The free end of a lifting arm needs a plate to which a removable head is screwed. The arm's frame is 640 mm wide and 940 mm high, with a tube 80 mm wide and 140 mm high ending in each corner and uprights 80 mm wide between them. The head weighs about 1.1 t full, with its centre 0.35 m in front of the joint, and its flange is 20 mm thick and 400 mm wide. Motor cables and air hoses run from the arm into the head near the centre line, 140 to 200 mm below mid-height. The head must return to the same place after service. Yearly need: four.

The head pulls the joint open with 1.1 t x 9.81 x 0.35 m = 3.8 kNm. Eight M16 screws at x = ±165 and z = ±140 and ±420 share it, and the outer ones see only 2 kN each. Standing between the side tubes, their threads run right through the plate.

The plate is 20 mm S355, which gives 1.25 diameters of thread without nuts behind it. It covers the frame's full 640 x 940 mm, so all four corner tubes are welded to it. A window of 200 x 640 mm passes the cables and hoses. Two 12 mm dowel holes at z = 280 bring the head back to its place. The outline is plasma-cut; threads and dowel holes follow after welding, when the frame has stopped moving.

CAD program (FreeCAD, mm):

```python
"""Nose plate."""

import FreeCAD as App
import Part
from FreeCAD import Vector

DOWEL = (12, 40)
SIDES = (-1, 1)
ARM_W = 640
ARM_H = 940
END_T = 20
NOSE_WINDOW, NOSE_SCREW_X, NOSE_SCREW_ZS = (200, 640), 165, (-420, -140, 140, 420)
ARM_DOWEL_Z = 280


def holes(d, places):
    """Round holes through the plate."""
    return [Part.makeCylinder(d / 2, END_T, Vector(x, 0, z), Vector(0, 1, 0)) for x, z in places]


def window(size, r, centre=(0, 0)):
    w, h = size
    x, z = centre
    box = Part.makeBox(w, END_T, h, Vector(x - w / 2, 0, z - h / 2))
    corners = [e for e in box.Edges if e.BoundBox.XLength < 0.01 and e.BoundBox.ZLength < 0.01]
    return box.makeFillet(r, corners)


NOSE_SCREW_XZS = [(side * NOSE_SCREW_X, z) for side in SIDES for z in NOSE_SCREW_ZS]
NOSE_DOWEL_XZS = [(side * NOSE_SCREW_X, ARM_DOWEL_Z) for side in SIDES]

plate = Part.makeBox(ARM_W, END_T, ARM_H, Vector(-ARM_W / 2, 0, -ARM_H / 2))
plate = plate.cut(
    [window(NOSE_WINDOW, 40)]
    + holes(16, NOSE_SCREW_XZS)
    + holes(DOWEL[0], NOSE_DOWEL_XZS)
)

result = plate
Part.show(result)
```
